Two of these driven rollers carry a punch pin while its tip is ground. Lengths run from the front face of the front bearing.
- Pins are 0.5 to 10 mm thick and must turn true within 0.005 mm.
- The twin's axis is 22.5 mm away. Both turn the same way and must not touch.
- A 13 x 4 mm bearing presses the pin down midway between the axes, its middle 16 or 23.75 mm in front. It must not touch the rollers.
- The clamp lever, 0.7 to 8.5 mm in front, comes within 10.2 mm of the axis.
- Behind: 8 mm bearing bores at 0–5 and 38–43 mm, a spacer between them, and a 6.03 mm pulley bore at 47–59 mm. Its M3 set screw sits at 50 or 56 mm.
- Collars 2.5 mm and 4 mm long flank the bearings. An M5 nut clamps the stack.
- Load: 40 N sideways, 24 mm in front.
- Grinding grit and coolant mist.
- 1,200 a year.

Roller run-out goes straight into the pin, and grit wears the lands, so I turn the roller from O1 tool steel, harden it to 60–62 HRC and grind it. The M5 tail stays soft, since a thread that hard can crack under its nut. A 22.4 mm diameter leaves 22.5 − 22.4 = 0.1 mm to the twin, too little for a 0.5 mm pin to fall through.

On a 0.5 mm pin the pressing bearing's axis is 14.3 mm from the roller's, but the radii add up to 17.7 mm. The head therefore has three 2 mm lands with 13 mm grooves between them. The narrower groove, 4.5 mm, leaves the bearing 0.25 mm a side.

The neck drops to 17 mm, which clears the lever by 1.7 mm. Its end is the shoulder for the clamped stack, and a 3 mm cross hole takes a bar while the nut is turned. The journal stops 0.5 mm short of the pulley, so the nut presses on the collar, not on a step. One flat, 9.2 mm long, serves both set-screw positions.

Two details let it be ground true. With a centre hole at the front only, it couldn't be ground between centres, so the tail has one too, of 1.25 mm, opening to 2.65 mm. And the undercut starts at the shoulder itself, 7.6 mm in diameter and 1.6 mm wide. If it started 0.4 mm off, the wheel would leave a rounded corner on which the front collar can sit askew. The undercut's own corners have a 0.15 mm radius, since sharp ones can crack in hardening; that is less than its 0.2 mm depth, so the collar clears them.

The model, in build123d:

```python
"""Roller. z = 0 is the head's front end, 28 mm in front of the front bearing's front face, and z runs to the rear.
Names ending in _Y count from that bearing face."""

from build123d import *

BREAK = 0.3
LOW = (Align.CENTER, Align.CENTER, Align.MIN)
BODY_L = 43
ROLLER_D = 22.4
ROLLER_Y = -28
GROOVES, GROOVE_D = [(2, 4.5), (8.5, 6.5)], 13  # start and width
HEAD_L, NECK_D, ROOT_R, CENTRE_D, CENTRE_PILOT, CENTRE_DEPTH = 17, 17, 1, 4.2, 2, 4.5
TAIL_CENTRE_D, TAIL_CENTRE_PILOT, TAIL_CENTRE_DEPTH = 2.65, 1.25, 2.8  # the roller is ground between its two centres
TOMMY_D, TOMMY_AT, TOMMY_DEPTH = 3, 21.5, 6  # a bar in the neck holds the spindle while its nut is turned
JOURNAL_D = 8
FRONT_COLLAR_L = 2.5
REAR_COLLAR_L = 4
FLAT_DEPTH, FLAT_L, UNDERCUT_D = 0.5, 10, 7.6
UNDERCUT_L, UNDERCUT_R = 1.6, 0.15  # starts at the shoulder, so that the front collar seats squarely
SEAT_D, TAIL_D, TAIL_L, M5_RELIEF_D, M5_RELIEF_L, M5_LEAD = 6, 5, 10, 3.7, 1.5, 0.6
NECK_END = -ROLLER_Y - FRONT_COLLAR_L
PULLEY_L = 12
PULLEY_Y = BODY_L + REAR_COLLAR_L
PULLEY_END = PULLEY_Y + PULLEY_L
SEAT_START, TAIL_START, ROLLER_FLAT = (y - ROLLER_Y for y in (PULLEY_Y - 0.5, PULLEY_END - 1.8, PULLEY_Y + PULLEY_L / 2))


def round_step(d, z0, z1, mode=Mode.ADD):
    with Locations((0, 0, z0)):
        Cylinder(d / 2, z1 - z0, align=LOW, mode=mode)


def bore(at, way, d, depth):
    with Locations(Plane(at, z_dir=way)):
        Cylinder(d / 2, depth, align=LOW, mode=Mode.SUBTRACT)


def rims(piece, d, *heights):
    """The circular edges of diameter d at these heights."""
    circles = piece.edges().filter_by(GeomType.CIRCLE)
    return [e for e in circles if abs(2 * e.radius - d) < 0.01 and any(abs(e.arc_center.Z - z) < 0.01 for z in heights)]


def set_screw_flat(d, z, length):
    with Locations((FLAT_DEPTH - d / 2, 0, z)):
        Box(d, d, length, align=(Align.MAX, Align.CENTER, Align.CENTER), mode=Mode.SUBTRACT)


end = TAIL_START + TAIL_L
with BuildPart() as roller:
    round_step(ROLLER_D, 0, HEAD_L)
    for start, width in GROOVES:
        round_step(ROLLER_D, start, start + width, Mode.SUBTRACT)
        round_step(GROOVE_D, start, start + width)
    round_step(NECK_D, HEAD_L, NECK_END)
    round_step(UNDERCUT_D, NECK_END, NECK_END + UNDERCUT_L)
    round_step(JOURNAL_D, NECK_END + UNDERCUT_L, SEAT_START)
    round_step(SEAT_D, SEAT_START, TAIL_START)
    round_step(M5_RELIEF_D, TAIL_START, end)
    round_step(TAIL_D, TAIL_START + M5_RELIEF_L, end)
    walls = [z for start, width in GROOVES for z in (start, start + width)]
    fillet(rims(roller, NECK_D, HEAD_L) + rims(roller, GROOVE_D, *walls), ROOT_R)
    chamfer(rims(roller, ROLLER_D, 0, HEAD_L) + rims(roller, JOURNAL_D, SEAT_START), BREAK)
    chamfer(rims(roller, TAIL_D, end), M5_LEAD)
    fillet(rims(roller, UNDERCUT_D, NECK_END, NECK_END + UNDERCUT_L), UNDERCUT_R)
    set_screw_flat(SEAT_D, ROLLER_FLAT, FLAT_L)
    bore((NECK_D / 2, 0, TOMMY_AT), (-1, 0, 0), TOMMY_D, TOMMY_DEPTH)
    with Locations(Plane.YX):
        CounterSinkHole(CENTRE_PILOT / 2, CENTRE_D / 2, CENTRE_DEPTH, 60)
    with Locations((0, 0, end)):
        CounterSinkHole(TAIL_CENTRE_PILOT / 2, TAIL_CENTRE_D / 2, TAIL_CENTRE_DEPTH, 60)

result = roller.part
```
